- Worm wheel that swings a robot hand's thumb. It must drive up to 0.67 N m, yet slip on its shaft at 0.75 to 0.85 N m when the thumb is knocked.
- Datum: wheel centre, z along the shaft.
- Worm: hardened steel, one start, right hand, module 0.5, pitch diameter 6 mm, lead angle 4.8°, axis 8.02 mm from the shaft's. Ratio 20:1.
- Shaft: a greased steel cone, 6 mm across at z = 0, widening by 10° a side toward +z, up to z = 2.4.
- A steel washer, 10.2 mm across with a bore of about 5.2, turns with the shaft and presses at z = -2.3 with about 326 N. A nut sets this force through disc springs, until the greased clutch slips in its range on a torque gauge.
- Closed, greased case; 300 a year.

The wheel is both gear and clutch, and phosphor bronze suits both against steel. It is turned with its conical bore, then hobbed with 20 teeth and a throat round the worm.

The bore matches the cone. With a friction of 0.12 the cone and the washer's face slip at 0.12 x 326 x (3 / sin 10° + 3.4) = 809 N mm, in the middle of the range. With a friction of 0.10 the same force would slip at 674 N mm, so the nut is set by the measured torque, not by the force. At 10° the cone is too steep to jam, since tan 10° = 0.18 is more than the friction. A hub 8.4 mm across and 0.3 mm high meets the washer and keeps it off the teeth.

At 0.85 N m the teeth see 169 N. On one tooth, 4 mm wide, that is 169 / (4 x 0.5 x 0.32) = 265 MPa, just under the bronze's yield of about 300. Under the roots 1.4 mm of rim is left in the middle, and 1 mm at the wide end of the bore.

A cone places a wheel less exactly than a collar: 0.02 mm in diameter shifts it by 0.06 mm. So the flanks are shaped for a 7.5 mm hob, larger than the worm, which crowns them.

CAD program (CadQuery, mm):

```python
"""Swing wheel. It drives its shaft by the friction of its greased cone and of its hub's face, and lets it slip under a knock on the thumb."""

import math
import cadquery as cq

MODULE, TEETH, WORM_PD, WHEEL_W, BACKLASH = 0.5, 20, 6, 4, 0.04
LEAD_ANGLE = math.degrees(math.asin(MODULE / WORM_PD))
WHEEL_PD = MODULE * TEETH / math.cos(math.radians(LEAD_ANGLE))
CENTRES = round((WORM_PD + WHEEL_PD) / 2, 2)
THROAT = [(-2, 0.42), (-1, 0.17), (0, 0), (1, 0.17), (2, 0.42)]  # across the wheel's face, and how far its flanks rise round the worm; the ends are eased
WHEEL_D, WHEEL_THROAT_D = 11.3, WHEEL_PD + 2 * MODULE
CONE_D = 6
CONE_ANGLE = 10
WHEEL_HUB_D = 8.4
WHEEL_HUB_L = 0.3
SWING_HOB_PD = 7.5  # a cone places the wheel less exactly than a collar, so a larger hob crowns its flanks; the shop's hob leaves no deeper throat
WHEEL_HUB_Z = -WHEEL_W / 2 - WHEEL_HUB_L


def polar(radius, angle):
    return radius * math.cos(math.radians(angle)), radius * math.sin(math.radians(angle))


THROAT_R = CENTRES - WHEEL_THROAT_D / 2  # the rim is hollowed round the worm's core


def wheel_blank():
    throat = cq.Workplane("XZ").moveTo(CENTRES, 0).circle(THROAT_R).revolve(360, (0, 0, 0), (0, 1, 0))
    return cq.Workplane("XY").circle(WHEEL_D / 2).extrude(WHEEL_W / 2, both=True).cut(throat)


def toothed_wheel(hob_pd):
    """A throated wheel: its involute teeth are slanted by the lead angle, and thicken toward both faces as the worm curves away. A hob larger than the worm thickens them less, so that they bear in the middle until they are run in.
    Flank pressure after running in is 430 MPa at the motor's rated torque, 0.42 N m at the wheel, and 550 at 0.67 N m; DIN 3996 allows this bronze 670 for 1500 hours. One tooth points to +x at z = 0."""
    pitch, pressure = WHEEL_PD / 2, math.atan(math.tan(math.radians(20)) / math.cos(math.radians(LEAD_ANGLE)))
    base, root, top = pitch * math.cos(pressure), pitch - 1.25 * MODULE, WHEEL_D / 2 + 0.05
    involute = lambda r: math.tan(a := math.acos(min(base / r, 1))) - a
    radii = [root, *[base + (top - base) * k / 4 for k in range(5)]]
    sections = []
    for z, rise in THROAT:
        half = lambda r: math.degrees(math.pi / 2 / TEETH + (BACKLASH / 4 - rise * WORM_PD / hob_pd * math.tan(pressure)) / pitch - involute(pitch) + involute(r))
        middle = 180 / TEETH + math.degrees(z * math.tan(math.radians(LEAD_ANGLE)) / pitch)
        right, left = [[polar(r, middle + way * half(r)) for r in radii] for way in (-1, 1)]
        section = (
            cq.Workplane("XY", origin=(0, 0, 1.01 * z))
            .spline(right)
            .threePointArc(polar(top, middle), left[-1])
            .spline(left[::-1])
            .threePointArc(polar(root, middle), right[0])
            .wire()
        )
        sections.append(section.val())
    gap = cq.Solid.makeLoft(sections)
    gaps = cq.Workplane("XY").polarArray(0, 0, 360, TEETH).eachpoint(lambda loc: gap.moved(loc))
    return wheel_blank().cut(gaps)


def on_cone(z):
    return CONE_D / 2 + z * math.tan(math.radians(CONE_ANGLE)), z


WHEEL_BORE = [on_cone(WHEEL_HUB_Z), on_cone(WHEEL_W / 2)]

hub = cq.Workplane("XY", origin=(0, 0, WHEEL_HUB_Z)).circle(WHEEL_HUB_D / 2).extrude(WHEEL_HUB_L)
bore = (
    cq.Workplane("XZ")
    .polyline([(0, WHEEL_HUB_Z), *WHEEL_BORE, (0, WHEEL_W / 2)])
    .close()
    .revolve(360, (0, 0, 0), (0, 1, 0))
)

result = toothed_wheel(SWING_HOB_PD).union(hub).cut(bore)
```
